A technician pulls a 910 g power supply out of its connector with two or three fingers, at up to 150 N. Design the grip.

It stands on the unit's front panel. Two upright steel ears come out of the panel, 0.8 mm thick and 8.4 mm high, and reach 7.7 mm forward. Their outer faces are 43.8 mm apart. Each has a countersunk hole for a 3 mm screw, 7 mm long, 4.4 mm from the panel, driven from outside. Between the ears, on the same axis, a 40 mm fan blows warm air out at you, up to 55 °C; block little of it. The fan's four screw heads, on a 32 mm square about that axis, are 8.5 mm across with their washers and stand 3.8 mm out. The middle of its guard, 31 mm across, is raised 2 mm from the panel.

To the right, a thumb latch comes within 5 mm of the right ear's outer face. The mains inlet's flange, which stands 2.5 mm out, ends only 0.1 mm from that face; the inlet is fitted after the grip. Nothing may reach further than 35 mm from the panel. Plastics must be V-0. Quantity: 300,000 a year.

A fixed U fits within the 35 mm allowed, so nothing needs to fold. It is moulded in PA6-GF30 V0, 43.8 wide and 30.3 out, with an opening of 32.8 x 21.3 for the fingers, or 19.3 over the raised guard.

The bar is 9 deep along the pull but only 5.6 thick across the fan's air. Pockets from both faces of the bar and arms leave walls of about 1.4 and a web of 1.6, for even cooling; the feet stay solid round the screws. As a simply supported beam it sees 150 x 38.3 / 4 = 1,440 Nmm on about 58 mm³, or 25 MPa, low for this material.

The feet widen to 12 high to stand square on the panel. Each has a recess 0.8 deep for its ear, with 0.25 play, so the ear lies flush. The 2.5 mm pilot runs through the whole arm, and the screw bears on 4.1 mm of plastic behind the lead-in: 75 / (3 x 4.1) = 6 MPa. At 7 mm long its tip passes the 5.5 mm arm by 1.5 mm, where it could scratch a finger, so a closed boss inside each foot covers it. A 5 mm screw would end inside the arm, but with 1.5 of point only 2.1 mm of full thread would hold, about two turns.

The boss is 4.5 across and reaches 3 mm into the opening. The pilot ends in it 7.5 deep, 0.5 past the tip, behind a 1 mm wall. The boss lies behind the bar, so it hides no more of the fan, and it stands 2.1 off the panel, where the guard has risen by less than 1. Between the bosses the opening is 26.8 wide, but only within 6.7 of the panel: a finger 16 thick, held against bar and arm, still clears them by 0.7.

The mould parts at mid height with 1° of draft. A side core at each foot forms recess and pilot.

The part in FreeCAD (millimetres):

```python
"""Handle. Origin between the feet, on the panel. Pocketed from both faces to an even wall."""

import math

import FreeCAD as App
import Part
from FreeCAD import Vector

T = 0.8
RIVET_HOLE = 4.1
FAN_X = 21.9
HANDLE_W, HANDLE_OUT, HANDLE_T, ARM, BAR, HANDLE_CHAMFER = 2 * FAN_X, 30.3, 5.6, 5.5, 9, 3
FOOT_L, FOOT_H, FOOT_LAND = 9.3, 12, 2.3
HANDLE_WALL, HANDLE_WEB, HANDLE_PILOT, DRAFT = 1.4, 1.6, 2.5, 1
EAR_L, EAR_H, EAR_SCREW, EAR_SINK = 7.7, 8.4, 4.4, (5.2, RIVET_HOLE, 90)
EAR_PLAY = 0.25
PILOT_L, BOSS_WALL = 7.5, 1  # the 7 mm screw's tip ends in a closed boss


def drafted(points, radii, z, height):
    """Solid on a counterclockwise outline at z, its corners rounded, narrowing by DRAFT."""
    inset = abs(height) * math.tan(math.radians(DRAFT))
    lift = Vector(0, 0, height)
    corners = [Vector(x, y, z) for x, y in points]
    lows, highs, cones = [], [], []
    for i, (corner, r) in enumerate(zip(corners, radii)):
        before = (corner - corners[i - 1]).normalize()
        after = (corners[(i + 1) % len(corners)] - corner).normalize()
        in_before = Vector(-before.y, before.x, 0)
        in_after = Vector(-after.y, after.x, 0)
        if r == 0:
            shift = (in_before + in_after) * (inset / (1 + in_before.dot(in_after)))
            lows.append([corner])
            highs.append([corner + shift + lift])
            cones.append(None)
            continue
        turn = math.atan2(before.cross(after).z, before.dot(after))
        side = math.copysign(1, turn)  # 1 on outer corners, -1 on inner ones
        tangent = r * math.tan(abs(turn) / 2)
        start, end = corner - before * tangent, corner + after * tangent
        centre = start + in_before * (side * r)
        outward = (corner - centre).normalize()
        low = [start, centre + outward * r, end]
        high = [
            start + in_before * inset + lift,
            centre + outward * (r - side * inset) + lift,
            end + in_after * inset + lift,
        ]
        lows.append(low)
        highs.append(high)
        cones.append(
            Part.makeLine(low[0], high[0]).revolve(centre, Vector(0, 0, side), math.degrees(abs(turn)))
        )

    faces, base, top = [], [], []
    for i, cone in enumerate(cones):
        p, q = lows[i - 1][-1], lows[i][0]
        s, t = highs[i - 1][-1], highs[i][0]
        faces.append(Part.Face(Part.makePolygon([p, q, t, s, p])))
        base.append(Part.makeLine(p, q))
        top.append(Part.makeLine(s, t))
        if cone is not None:
            faces.append(cone)
            base.append(Part.Arc(*lows[i]).toShape())
            top.append(Part.Arc(*highs[i]).toShape())
    faces += [Part.Face(Part.Wire(base)), Part.Face(Part.Wire(top))]
    shell = Part.makeShell(faces)
    shell.sewShape()
    return Part.makeSolid(shell)


def prism(points, direction):
    return Part.Face(Part.makePolygon(points + points[:1])).extrude(direction)


def handle_pilot():
    r, sink, depth = HANDLE_PILOT / 2, EAR_SINK[0] / 2, PILOT_L
    origin, inward = Vector(HANDLE_W / 2, -EAR_SCREW, 0), Vector(-1, 0, 0)
    return Part.makeCylinder(r, depth, origin, inward).fuse(
        Part.makeCone(sink, r, sink - r, origin, inward)
    )


def screw_boss():
    """Keeps the screw's tip from the fingers; rooted 1 mm deep in the arm."""
    length = PILOT_L + BOSS_WALL
    start = HANDLE_W / 2 - length
    body = Part.makeCylinder(
        HANDLE_PILOT / 2 + BOSS_WALL, length - ARM + 1, Vector(start, -EAR_SCREW, 0), Vector(1, 0, 0)
    )
    return body.makeFillet(BOSS_WALL, [e for e in body.Edges if e.CenterOfMass.x < start + 0.1])


w, inner, wall, half = HANDLE_W / 2, HANDLE_W / 2 - ARM, HANDLE_WALL, HANDLE_T / 2
bar, tip = -HANDLE_OUT + BAR, -HANDLE_OUT

# upper right quarter
plan = [
    (-w, 0), (-w, tip + HANDLE_CHAMFER), (-w + HANDLE_CHAMFER, tip),
    (w - HANDLE_CHAMFER, tip), (w, tip + HANDLE_CHAMFER), (w, 0),
    (inner, 0), (inner, bar), (-inner, bar), (-inner, 0),
]
profile = prism(
    [
        Vector(x, 0, z)
        for x, z in [
            (0, 0), (w, 0), (w, FOOT_H / 2), (w - FOOT_LAND, FOOT_H / 2), (inner, half), (0, half),
        ]
    ],
    Vector(0, -HANDLE_OUT, 0),
)
above_bar = prism(
    [
        Vector(0, y, z)
        for y, z in [(tip, half), (-FOOT_L, half), (-FOOT_L + 0.5, FOOT_H / 2), (tip, FOOT_H / 2)]
    ],
    Vector(w, 0, 0),
)

a, b, c = inner + wall, w - wall, tip + wall
middle, pitch = (bar + tip) / 2, (BAR - wall) / 2
pockets = [
    [(a, -FOOT_L - wall), (a, bar - 0.4), (b, bar - 3.1), (b, -FOOT_L - wall)],
    [
        (inner - 5, bar - wall), (inner - 5, c), (b - 2.2, c), (b, c + 2.2),
        (b, bar - 4.9), (inner + 0.6, bar - wall),
    ],
]
dx, dy = inner - 5 - wall, (BAR - 3 * wall) / 4
for y in (middle - pitch / 2, middle + pitch / 2):
    pockets.append([(-dx, y - dy), (dx, y - dy), (dx, y + dy), (-dx, y + dy)])
pocket_cut = [drafted(p, [0.4] * len(p), half, HANDLE_WEB / 2 - half) for p in pockets]

# seat of the ear
seat = Part.makeBox(
    T, EAR_L + EAR_PLAY, EAR_H / 2 + EAR_PLAY, Vector(w - T, -EAR_L - EAR_PLAY, 0)
)

handle = drafted(plan, [0 if y == 0 else 1.2 for x, y in plan], 0, FOOT_H / 2)
handle = handle.common(profile).cut(above_bar)
for pocket in pocket_cut:
    handle = handle.cut(pocket)
handle = handle.cut(seat)
handle = handle.fuse(handle.mirror(Vector(0, 0, 0), Vector(1, 0, 0))).removeSplitter()
handle = handle.fuse(handle.mirror(Vector(0, 0, 0), Vector(0, 0, 1))).removeSplitter()

# the screws' bosses and pilots
boss, pilot = screw_boss(), handle_pilot()
handle = handle.fuse(boss).fuse(boss.rotated(Vector(0, 0, 0), Vector(0, 1, 0), 180))
handle = handle.cut(pilot).cut(pilot.rotated(Vector(0, 0, 0), Vector(0, 1, 0), 180))

result = handle.removeSplitter()
Part.show(result)
```
